- Carries a thin steel cover strip over the carriage of a linear axis. The strip stands still and the carriage runs beneath it.
- Shaft: 4 mm stainless, fixed; two rollers share it, side by side.
- Strip: 112 wide, 0.3 thick; its underside must run 6.5 above the shaft's axis.
- Each roller sits in a window 25 wide in the carriage's table.
- Load: the strip's own spring force, roughly 10 N on each roller.
- Speed: up to 4 m/s at the strip.
- It must not scratch the strip, and is out of reach once the axis is closed.
- 1,200 a year.

The strip's height above the shaft fixes the diameter at 13. At 4 m/s that means 4000 / (π × 13) = 98 turns a second, or 5,900 rpm, but with only 10 N on it.

At that load a ball bearing isn't worth its space. Acetal runs directly on the greased steel shaft and is soft enough to leave the strip unmarked. Pressure in the bore is only 10 / (4 × 24) = 0.104 MPa, but the bore rubs at 4 × 4 / 13 = 1.23 m/s, and the two multiplied are what heats it: 0.13 MPa·m/s. Dry acetal stands about 0.1 in continuous running, so the shaft must be greased. With grease, and with top speed lasting less than half a second in each stroke, the plain bore will do.

I turn it as a plain sleeve with a 4.1 bore. The length of 24 leaves 0.5 to each side of the window and spreads the contact over the strip. The ends are chamfered 0.3, so no sharp edge runs on the steel.

CAD program (OpenSCAD, mm):

```openscad
// Lift roller.

$fn = 96;

ROLLER_L = 24;
ROLLER_BORE = 4.1;
LIFT_D = 13;

module sleeve(bore, outside, length, edge = 0.3) {
    a = bore / 2;
    b = outside / 2;
    rotate_extrude()
        polygon([
            [a + edge, 0], [b - edge, 0],
            [b, edge], [b, length - edge],
            [b - edge, length], [a + edge, length],
            [a, length - edge], [a, edge]
        ]);
}

sleeve(ROLLER_BORE, LIFT_D, ROLLER_L);
```
